- Joins two upright steel tubes in a robot's column and gives cantilevered units something to bolt to. The same piece serves at three heights.
- Datum: its own centre, midway between the tubes.
- Tubes: 20 mm wide, centred 75 mm each side, with flat rear faces that the plate lies on.
- At two heights it takes a tray arm: four M6 screws on 100 x 40 mm, with a root flange 60 mm high. At the third it takes a head bracket: four M5 screws on 44 x 40 mm.
- Cable clips: one M4 screw 33 mm each side of centre.
- Worst load: 60 N m from an arm, pulling the upper screws backward.
- Room: 170 mm wide, to the tubes' outer faces.
- Dry, inside a cover. 6,000 a year.

One plate with all three hole patterns saves having two kinds of plate in the welding jig. It is laser-cut S235, 152 x 60 x 6.35 mm. The width laps 11 mm onto each tube and leaves the outer half of the tube's face free for a weld along the plate's end.

Thickness comes from the threads and from bending. Tapped straight into 6.35 mm, an M6 screw has about one diameter of thread, so no nuts are needed where a spanner can't reach.

An arm tilting about its flange's lower edge pulls each upper screw with 60 × 50/(2 × (50² + 10²)) = 0.577 kN. That acts 26 mm from the plate's end and gives 15 N m on the upper half of the plate, which has 161 mm³ left beside the hole: about 93 MPa. S235 carries that. The plate is powder coated with the welded frame.

The model, in FreeCAD:

```python
"""Cross plate, drawn lying flat: x runs across the tubes, y up them and z backward.

The origin is the centre of the face that lies on the tubes.
"""

import FreeCAD as App
import Part
from FreeCAD import Vector

ROOT_BOLTS = (100, 40)
BAR_T = 6.35
CROSS_W, CROSS_H = 152, 60
MAST_BOLTS = (44, 40)
CLIP_BOLT_X = 33


def grid(width, height):
    """The corners of a rectangle."""
    return [(u * width / 2, v * height / 2) for u in (-1, 1) for v in (-1, 1)]


def pad(width, height, radius, thickness):
    box = Part.makeBox(width, height, thickness, Vector(-width / 2, -height / 2, 0))
    corners = [e for e in box.Edges if abs(e.CenterOfMass.z - thickness / 2) < 0.01]
    return box.makeFillet(radius, corners)


def through(*patterns):
    """Upright holes, each pattern a diameter and its points."""
    return [
        Part.makeCylinder(d / 2, 400, Vector(x, y, -200))
        for d, points in patterns
        for x, y in points
    ]


CLIP_BOLTS = [(-CLIP_BOLT_X, 0), (CLIP_BOLT_X, 0)]

plate = pad(CROSS_W, CROSS_H, 4, BAR_T)
plate = plate.cut(through((6, grid(*ROOT_BOLTS)), (5, grid(*MAST_BOLTS)), (4, CLIP_BOLTS)))

result = plate
Part.show(result)
```
